An air actuator lifts a valve's button with two pistons in line. This is the lower one, with the rod that joins them; 3,000 a year.

Heights from the rod's lower end, valve open; the valve shuts 0.5 mm lower:
- button below, with a 4.9 mm peg 4 mm high to be held loosely;
- bonnet: 8 mm bore from 1.4 to 27.85 mm, top at 29.35 mm;
- cylinder: 23.5 mm bore, 1 mm vent centred at 34.15 mm that must stay open;
- dividing wall from 34.75 to 37.75 mm, with an 8 mm bore; its underside stops the lift with up to 200 N;
- upper piston: underside at 38.55 mm, with a 10 mm recess whose ceiling is at 40.05 mm, then an M4 thread 5.7 mm deep.

Air at 4.5 to 6 bar comes down through the upper piston and must reach the underside of both. O-rings of 1.5 mm section seal both 8 mm bores and the cylinder. A spring pushes down with 236 N.

One turned piece combines disc and rod, so only the M4 joint remains. Aluminium keeps it light, and hard anodising gives the rings a hard surface to sit in.

The disc is 23.4 mm across and 3.6 mm thick, just enough for a 2 mm groove with 0.8 mm walls. A boss 1 mm high meets the dividing wall first and keeps the disc from covering the vent.

The 7.9 mm rod has a ring groove for each 8 mm bore. A 1.6 mm hole runs down from the top, and two 1.2 mm side holes let air out, one under each piston. The foot has a 5 mm hole for the button's peg.

The spring's load passes through the rod's shoulder, not the M4 thread. The neck behind that thread is only 2.9 mm round the air hole and is the weak spot, so the joint is tightened gently, to 0.4 N m, with thread locker.

The part in CadQuery (millimetres):

```python
"""Lower piston."""

from math import radians, tan
import cadquery as cq

UP = (0, 0, 1)
DOWN = (0, 0, -1)
FRONT = (0, -1, 0)
DRILL_POINT = 140  # degrees
EDGE, LEAD = 0.3, 0.6  # edge break, lead-in
FIT = 0.05
PLAY = 0.2
FOIL, DOME, STROKE = 0.15, 0.6, 0.5
BUTTON_H = 2
PEG_D = 5
PEG_H = 4
BUTTON_RISE = DOME + FOIL
VENT_D = 1
FEED_D = 1.2
AIR_LIP = 15
CYLINDER_Z = 38
PISTON_D, PISTON_H, ROD_D, PISTON_GAP = 23.5, 3.6, 8, STROKE + 0.3
GROOVE_W = 2
GROOVE_DEPTH = 1.3
WALL_Z = 14.5
WALL_H = 3
BOSS_D = 11.8
BOSS_H = 1
AIR_D = 1.6
AIR_ROOM_H = 1.5
LOW_DISC_Z, HIGH_DISC_Z = CYLINDER_Z + WALL_Z - BOSS_H - PISTON_H, CYLINDER_Z + WALL_Z + WALL_H + PISTON_GAP
STEM_Z = AIR_LIP + BUTTON_RISE + BUTTON_H
STEM_SHOULDER = HIGH_DISC_Z + AIR_ROOM_H - STEM_Z
PISTON_RING = LOW_DISC_Z + PISTON_H / 2
ROD_RINGS = (42, CYLINDER_Z + WALL_Z + (WALL_H + STROKE) / 2)
FINE_RELIEF = 1.5
THREAD_D, THREAD_PITCH = 4, 0.7
THREAD_START, THREAD_END = STEM_SHOULDER + FINE_RELIEF, STEM_SHOULDER + 4.7  # on the piece's own z axis
RELIEF_D = THREAD_D - 1.6 * THREAD_PITCH  # DIN 76


def steps(*rows, start=0):
    """Diameters along z, each given with the height at which it ends."""
    body = cq.Workplane("XY")
    for d, end in rows:
        body = body.union(cq.Workplane("XY", origin=(0, 0, start)).circle(d / 2).extrude(end - start))
        start = end
    return body


def ring_groove(bore_d, z):
    return (
        cq.Workplane("XZ")
        .center(bore_d / 2, z)
        .rect(2 * GROOVE_DEPTH, GROOVE_W)
        .revolve(360, (-bore_d / 2, 0), (-bore_d / 2, 1))
    )


def drill(at, way, d, depth):
    """A drilled hole with its point, from a place along a direction square to x."""
    point = d / 2 / tan(radians(DRILL_POINT / 2))
    across = cq.Vector(1, 0, 0)
    return (
        cq.Workplane(cq.Plane(at, across, across.cross(cq.Vector(*way))))
        .polyline([(0, 0), (d / 2, 0), (d / 2, depth), (0, depth + point)])
        .close()
        .revolve(360, (0, 0), (0, 1))
    )


disc = LOW_DISC_Z - STEM_Z
p = steps(
    (ROD_D - 2 * FIT, disc),
    (PISTON_D - 2 * FIT, disc + PISTON_H),
    (BOSS_D, disc + PISTON_H + BOSS_H),
    (ROD_D - 2 * FIT, STEM_SHOULDER),
    (RELIEF_D, THREAD_START),
    (THREAD_D, THREAD_END),
)
p = p.faces("<Z or >Z").edges().chamfer(EDGE)

p = p.cut(ring_groove(PISTON_D, PISTON_RING - STEM_Z))
for z in ROD_RINGS:
    p = p.cut(ring_groove(ROD_D, z - STEM_Z))

p = p.cut(drill((0, 0, 0), UP, PEG_D, PEG_H + LEAD))
p = p.cut(drill((0, 0, THREAD_END), DOWN, AIR_D, THREAD_END - disc + AIR_D))
for z in (LOW_DISC_Z - VENT_D, HIGH_DISC_Z + PLAY):
    p = p.cut(drill((0, ROD_D / 2, z - STEM_Z), FRONT, FEED_D, ROD_D / 2))

result = p
```
